Design the post that holds one end of a guide bar above a sheet wall, and stops the slide that runs on the bar. Heights are from the wall's top edge.
- Wall: vertical, 3 mm thick. The bar's axis lies above it, 0.5 mm inside its right face.
- Bar: 8 mm, with a flat whose face is at height 11.5. An M3 screw comes down through it and reaches 6 mm into the post.
- Two M3 screws come through the wall from its left face, at heights -6 and -20, and reach 3 mm past the right face.
- A housing deck with a 10.5 mm hole, centred on the bar's axis, surrounds the post from height 1 to 5.5.
- The slide strikes the post above height 8 with up to 41 N, along the bar.
- Splashes of salt buffer.
- 3,000 a year.

The post must set the bar's height, so it should not depend on screws in clearance holes. It is turned from 8 mm stainless 303, 35.5 mm long, and one side is milled away over the lower 24 mm. The step this leaves stands on the wall's top edge and carries the bar's load; the flat lies against the wall's right face.

What remains beside the wall is 3.5 mm thick, enough for the 3 mm the two M3 screws reach into it. The top end has an M3 thread 7.5 mm deep for the bar's screw.

At 8 mm diameter the post passes the deck with 1.25 mm all round. A blow of 41 N at the very top is worst in the milled part, at the upper screw: 41 x 17.5 / 18 mm³ = 40 MPa, which is harmless. Stainless 303 cuts cleanly on a lathe and stands the occasional splash.

The model, in CadQuery:

```python
"""Bar post. Its foot is at z = 0, and the wall's top edge at z = 24.

The constants place it in the whole machine, where the wall's left face is at SPINE_Y and its top edge at SPINE_Z.
"""

import cadquery as cq

THREAD_D = 3
THREAD_PITCH = 0.5
BAR_Y = 128.5
BAR_Z = 91.5
BAR_FLAT = 3
POST_D = 8
POST_Z = 53
POST_SCREW_Z = (57, 71)
BRACKET_T = 3
SPINE_Y = 126
SPINE_Z = 77

POST_L, POST_FLAT, POST_SHOULDER = BAR_Z - BAR_FLAT - POST_Z, SPINE_Y + BRACKET_T - BAR_Y, SPINE_Z - POST_Z

post = cq.Workplane("XY").circle(POST_D / 2).extrude(POST_L)

# the shoulder stands on the wall's top edge
post = post.cut(
    cq.Workplane("XY", origin=(0, -POST_D, 0))
    .box(2 * POST_D, POST_D + POST_FLAT, POST_SHOULDER, centered=(True, False, False))
)

# tapped bore for the bar, drilled deeper than its thread
post = (
    post.faces(">Z")
    .workplane(origin=(0, 0, POST_L))
    .cboreHole(THREAD_D - THREAD_PITCH, THREAD_D, 7.5, 9.5)
)

# tapped holes through the flat
post = post.cut(
    cq.Workplane("XZ", origin=(0, POST_FLAT, 0))
    .pushPoints([(0, z - POST_Z) for z in POST_SCREW_Z])
    .circle(THREAD_D / 2)
    .extrude(-(POST_D / 2 - POST_FLAT))
)

result = post
```
